Needed: the hub that clamps a small circular saw blade to its plastic belt pulley, and carries both on their bearings. It works on a combat robot's arm, at 12,600 rpm.

- Blade: 85 across, bore 15, 1 thick. Pulley: on the blade's near side, bore 15; its thrust bearing seats 13.8 from the blade's far face.
- Four M3 × 20 cap screws on a 24.5 circle, heads 5.5 across and 3 high, through blade and pulley; their tips may reach 15.7 from the blade's far face.
- Axle: fixed, hardened, 8 mm. Two drawn-cup needle bearings, 12 outside, 8 and 10 long.
- Far side plate: 9 from the blade's far face, carrying a 0.8 washer. A thrust bearing 16 across and 2.3 thick runs against it with 0.1 float.
- Loads: 0.69 N m peak, 62 N across the axle.
- The bearings' heat must not soften the pulley.
- Two a year.

One turned aluminium part does the centring, the clamping and the cooling. Its spigot, 14.98 across and 13.8 long, passes through blade and pulley, so both run true to the same surface. The needle bearings sit inside it, and their heat flows into the ring and on into the steel blade.

Spigot, blade face and bearing seat are cut in one chucking, which keeps them concentric and square. No turning tool leaves a sharp corner between spigot and blade face, though: a nose radius of 0.2 would hold the blade about 0.14 off the face. The face therefore has a relief groove round the spigot's root, 1 wide and 0.5 deep. The seat is 11.97, a light press for the 12 mm cups, and 18.2 deep to a flat shoulder, so the cups end 0.2 below the face. The spigot keeps a 1.5 mm wall.

The ring is 34 across and 7.5 thick, which leaves 1.5 to the side plate. A recess 16.1 across and 1.7 deep holds the thrust bearing and leaves its 0.1 of float. The screw heads are sunk 3.2, so they do not stand out toward the plate.

The part in build123d (millimetres):

```python
"""Clamp ring. z = 0 bears on the blade. Its spigot runs through blade and pulley and holds the needle bearings, whose heat goes into the blade"""

import math
from build123d import *

PLATE_T = 10  # side plates; places ending in _Y are measured from the near plate's outer face
PLATE_GAP = 26
FLOAT = 0.1  # end float at each thrust bearing
FAR_PLATE_Y = PLATE_T + PLATE_GAP
THRUST_D, THRUST_T, THRUST_WASHER_T = 16, 2.3, 0.8  # needle thrust bearing AX 8 16 on its washer CP 8 16
THRUST_ROOM = THRUST_WASHER_T + FLOAT + THRUST_T
THRUST_RECESS_D = THRUST_D + 0.1
LEAD_IN = 0.5
SEAT_EDGE = 0.3
CLEARANCE = {3: 3.4, 4: 4.5, 5: 5.3}
M3_SINK_D = 6.2
NEEDLE_D = 12
NEEDLE_LENGTHS = (8, 10)
NEEDLE_SINK = 0.2  # the cups lie clear of the thrust bearing
NEEDLE_SEAT_L = NEEDLE_SINK + sum(NEEDLE_LENGTHS)
RING_SEAT_D = NEEDLE_D - 0.03
PULLEY_BORE = 9
BLADE_BORE = 15
BLADE_T = 1
BLADE_Y = 26
BLADE_SCREW_R = 24.5 / 2
BLADE_SCREWS = 4
RING_D, RING_T, RING_SINK = 34, 7.5, 3.2
SPIGOT_D = BLADE_BORE - 0.02  # the ring's spigot centres blade and pulley
SPIGOT_L = BLADE_Y + BLADE_T - PLATE_T - THRUST_ROOM
RELIEF_W, RELIEF_DEPTH = 1, 0.5  # in the blade face round the spigot's root, so that the tool's nose radius doesn't hold the blade off
RING_THRUST_SEAT = FAR_PLATE_Y - THRUST_ROOM - BLADE_Y - BLADE_T
UP = (Align.CENTER, Align.CENTER, Align.MIN)
DOWN = (Align.CENTER, Align.CENTER, Align.MAX)


def polar(r, angle, centre=(0, 0)):
    return centre[0] + r * math.cos(math.radians(angle)), centre[1] + r * math.sin(math.radians(angle))


BLADE_HOLES = [polar(BLADE_SCREW_R, 360 / BLADE_SCREWS * k) for k in range(BLADE_SCREWS)]


def turned(*points):
    """A solid of revolution about z through (radius, z) points."""
    with BuildPart(mode=Mode.PRIVATE) as solid:
        with BuildSketch(Plane.XZ):
            Polygon(*points, align=None)
        revolve(axis=Axis.Z)
    return solid.part


def thrust_recess(face, floor):
    """It centres a thrust bearing, whose plate lies on its floor."""
    r, edge = THRUST_RECESS_D / 2, math.copysign(SEAT_EDGE, floor - face)
    return turned((0, face), (r + SEAT_EDGE, face), (r, face + edge), (r, floor), (0, floor))


def needle_seat(d, mouth, end):
    """One bore for both needle bearings, with a lead-in and a flat shoulder."""
    r, shoulder = d / 2, mouth + NEEDLE_SEAT_L
    return turned((0, mouth), (r + SEAT_EDGE, mouth), (r, mouth + SEAT_EDGE), (r, shoulder), (PULLEY_BORE / 2, shoulder), (PULLEY_BORE / 2, end), (0, end))


with BuildPart() as ring:
    Cylinder(RING_D / 2, RING_T, align=UP)
    chamfer(ring.edges().filter_by(GeomType.CIRCLE), LEAD_IN)
    Cylinder(SPIGOT_D / 2, SPIGOT_L, align=DOWN)
    chamfer(ring.edges().sort_by(Axis.Z)[0], SEAT_EDGE)
    add(turned((SPIGOT_D / 2, 0), (SPIGOT_D / 2 + RELIEF_W, 0), (SPIGOT_D / 2 + RELIEF_W, RELIEF_DEPTH), (SPIGOT_D / 2, RELIEF_DEPTH)), mode=Mode.SUBTRACT)
    add(needle_seat(RING_SEAT_D, -SPIGOT_L, RING_T), mode=Mode.SUBTRACT)
    add(thrust_recess(RING_T, RING_THRUST_SEAT), mode=Mode.SUBTRACT)
    with Locations(Plane.XY.offset(RING_T)):
        with Locations(*BLADE_HOLES):
            CounterBoreHole(CLEARANCE[3] / 2, M3_SINK_D / 2, RING_SINK)

result = ring.part
```
